The pole of a bicycle stand comes in two lengths whose ends butt together, and this hidden piece lines them up and carries the bending across the joint, up to 60 N m, while the butted ends carry the weight. Each pole has four inner ribs reamed to 27 mm (H8) for 90 mm from the meeting plane, and a slit end that an outside band closes on the piece; a 6 mm pin crosses the lower pole with its top 82 mm below the meeting plane, to catch the piece if both bands are slack. The customer slides the upper pole on by hand, and 20,000 are needed a year.

Bending sets the section. An aluminium 6063-T6 tube of 26.92 mm with a 20 mm bore has a modulus of 1,332 mm³, so 60 N m gives 45 MPa, well under its yield of about 170.

The outside is turned. With 0.08 mm of nominal play it slides in by hand, and at the limits of an h8 tolerance the slit closes by less than 0.5 mm before the ribs grip. As-drawn tube would vary more and ask more of the slit.

At 160 mm long it enters each pole by 80 mm. This keeps it inside the reamed length and 2 mm above the catch pin, so the pin carries nothing in normal use. Each end tapers at 30 degrees over 3 mm, down to 23.5 mm, so that it finds its way between the ribs while the customer holds the upper pole.

The part in CadQuery (millimetres):

```python
"""Inner joint, drawn upward from its lower end at Z = 0; the poles meet at Z = 80."""

from math import radians, tan
import cadquery as cq

SOCKET_D = 27
JOINT_D, JOINT_BORE, JOINT_L, JOINT_LEAD, LEAD_ANGLE = SOCKET_D - 0.08, 20, 160, 3, 30
JOINT_TIP_D = JOINT_D - 2 * JOINT_LEAD * tan(radians(LEAD_ANGLE))

r, bore, tip = JOINT_D / 2, JOINT_BORE / 2, JOINT_TIP_D / 2

result = (
    cq.Workplane("XZ")
    .polyline([(bore, 0), (tip, 0), (r, JOINT_LEAD), (r, JOINT_L - JOINT_LEAD), (tip, JOINT_L), (bore, JOINT_L)])
    .close()
    .revolve(360, (0, 0, 0), (0, 1, 0))
)
```
